The rotor of a drone's motor is a bell that hangs over its stator. It needs a shaft that centres it in two bearings and keeps it from flying off. Distances run down from the bell's top face.

- Bell: bore 11.97 mm, 11 mm long, without chamfers, pressed on. The propeller is screwed to the bell, so torque doesn't pass through the shaft.
- Bearings: 6901 (12 x 24 x 6 mm), from 11 to 17 mm and from 29.5 to 35.5 mm.
- Below the lower bearing, a 15 mm washer and an M5 x 10 screw must clamp bearings, sleeve and bell together.
- Propeller hub: needs a round spigot of 16 mm, at most 2.3 mm high, to centre it above the bell.
- Upward thrust of 95 N; 3,250 rpm; rain.
- 1,800 a year, as light as is sensible.

Thrust pulls the bell upward, so the shaft has a head on top of it. The same head, 16 mm across and 2 mm high, centres the propeller hub, and one piece thus lines up propeller, bell and bearings.

Below the head the shaft is 12 mm in diameter, ground for the bearings and for 0.03 mm of interference in the bell. It is 35 mm long and ends 0.5 mm short of the lower bearing's face. The washer therefore presses on the bearing's ring, not on the shaft, and the whole stack is clamped up against the head.

In a plain corner under the head, a grinding wheel would leave a radius of a few tenths of a millimetre, and the edge of the bell's bore would ride on it before the head seats. So there is a groove right under the head, 1.5 mm wide and 0.2 mm deep, for the wheel to run out in. The press fit keeps 9.5 of the bell's 11 mm.

An M5 thread 13 mm deep takes the screw. From the top, an 8 mm bore 18 mm deep removes about 7 g where the solid core does little; a web of more than 4 mm remains between the two holes, and a wall of 1.8 mm at the groove.

The shape is plain turning. Stainless 303 cuts freely in a bar lathe and needs no coating against rain, which would spoil the ground fits.

The part in build123d (millimetres):

```python
"""Motor shaft. z runs up its axis, and the bell's top face is z = 44."""

import math
from build123d import *

BEARING_BORE = 12
BEARING_Z = [8.5, 27]
MOTOR_TOP = 44
SHAFT_HEAD_D, SHAFT_HEAD_H = 16, 2  # centres the propeller hub
SHAFT_END = BEARING_Z[0] + 0.5  # short of the lower bearing's face, so that the retainer clamps rings, sleeve and bell


def tan(angle):
    return math.tan(math.radians(angle))


def turned(points):
    """The section (radius, z) of a round piece."""
    with BuildSketch(Plane.XZ, mode=Mode.PRIVATE) as section:
        Polygon(*points, align=None)
    return section.sketch.faces()[0]


SHAFT_TAP, SHAFT_BORE, SHAFT_BORE_L = 13, 8, 18
GROOVE_W, GROOVE_DEPTH = 1.5, 0.2  # the grinding wheel runs out in it, so that the head seats on the bell

r, top = BEARING_BORE / 2, MOTOR_TOP + SHAFT_HEAD_H
with BuildPart() as shaft:
    revolve(turned([(0, SHAFT_END + SHAFT_TAP), (2.5, SHAFT_END + SHAFT_TAP), (2.5, SHAFT_END), (r - 0.5, SHAFT_END), (r, SHAFT_END + 0.5), (r, MOTOR_TOP - GROOVE_W), (r - GROOVE_DEPTH, MOTOR_TOP - GROOVE_W), (r - GROOVE_DEPTH, MOTOR_TOP), (SHAFT_HEAD_D / 2, MOTOR_TOP),
                    (SHAFT_HEAD_D / 2, top - 0.5), (SHAFT_HEAD_D / 2 - 0.5, top), (SHAFT_BORE / 2, top), (SHAFT_BORE / 2, top - SHAFT_BORE_L), (0, top - SHAFT_BORE_L - SHAFT_BORE / 2 * tan(20))]), Axis.Z)

result = shaft.part
```
